Gas reaches our ion source's discharge through this part, which must share it evenly round the axis. It lies on a flat floor; take that face and the axis as datum, angles from +X.

In the floor is a ring groove, from radius 12.5 to 17.5 mm and 2.5 mm deep, fed at one point at -30°. Close it without a gasket. A reflector plate hangs with its underside 3 mm above the floor. It has six 4 mm holes at radius 14 mm, every 60° from 0°, and the gas should go up through these, not out sideways.

Three ceramic spacers, 9 mm across and 2 mm high, stand on the part at radius 23.6 mm, at 30°, 150° and 270°. M3 screws through them press with 60 N each. At 60° on the same radius passes a 4.8 mm ceramic sleeve. The surrounding wall has a 58 mm bore.

Flow is at most 30 sccm (0.5 mbar·l/s), oxygen included, at about 700 °C. Annual quantity 150.

Even sharing needs holes that resist the flow far more than the groove does. Six 1 mm holes pass roughly 0.17 l/s by estimate, so at full flow the groove stands near 0.5 / 0.17 = 3 mbar. The groove's 12.5 mm² section is 16 times that of one hole, so all six see nearly the same pressure. They sit at radius 14 mm, straight below the reflector's holes, and the feed falls midway between two of them.

The disc is 1 mm thick under the spacers, which sets the reflector at its height. A boss 37 mm across rises 1 mm more. It halves the gap below the reflector to 1 mm and so throttles the way out sideways, yet clears the spacers by 0.6 mm.

I turn it from 304 stainless, which bears hot oxygen without a coat. The underside is faced flat, because metal on metal is the only seal. At 55 mm across it drops into the wall with 1.5 mm all round.

CAD program (FreeCAD, mm):

```python
"""Manifold cover."""

from math import cos, radians, sin

import FreeCAD as App
import Part
from FreeCAD import Vector

CLEAR = {3: 3.4, 4: 4.5, 5: 5.5}
BUSH_HOLE = 5
STACK_D, STACK_R, STACK_ANGLES, PIN_ANGLE = 55, 23.6, (30, 150, 270), 60
COVER_T = 1
GAS_HOLES = 6
METER_D = 1
JET_R = 14
BOSS_D, BOSS_H = 37, 1  # the cover's boss throttles the way out behind the reflector


def polar(r, angle):
    a = radians(angle)
    return r * cos(a), r * sin(a)


def around(r, angles):
    return [polar(r, angle) for angle in angles]


STACK_AT = around(STACK_R, STACK_ANGLES)
JET_AT = around(JET_R, range(0, 360, 360 // GAS_HOLES))
PIN_AT = [polar(STACK_R, PIN_ANGLE)]
COVER_HOLES = [(CLEAR[3], STACK_AT), (BUSH_HOLE, PIN_AT)]


def pierce(piece, holes):
    """Through holes along z in the piece."""
    box = piece.BoundBox
    drills = [
        Part.makeCylinder(d / 2, box.ZLength + 2, Vector(x, y, box.ZMin - 1))
        for d, places in holes
        for x, y in places
    ]
    return piece.cut(drills)


cover = Part.makeCylinder(STACK_D / 2, COVER_T)
cover = cover.fuse(Part.makeCylinder(BOSS_D / 2, COVER_T + BOSS_H)).removeSplitter()
cover = pierce(cover, COVER_HOLES + [(METER_D, JET_AT)])

result = cover
Part.show(result)
```
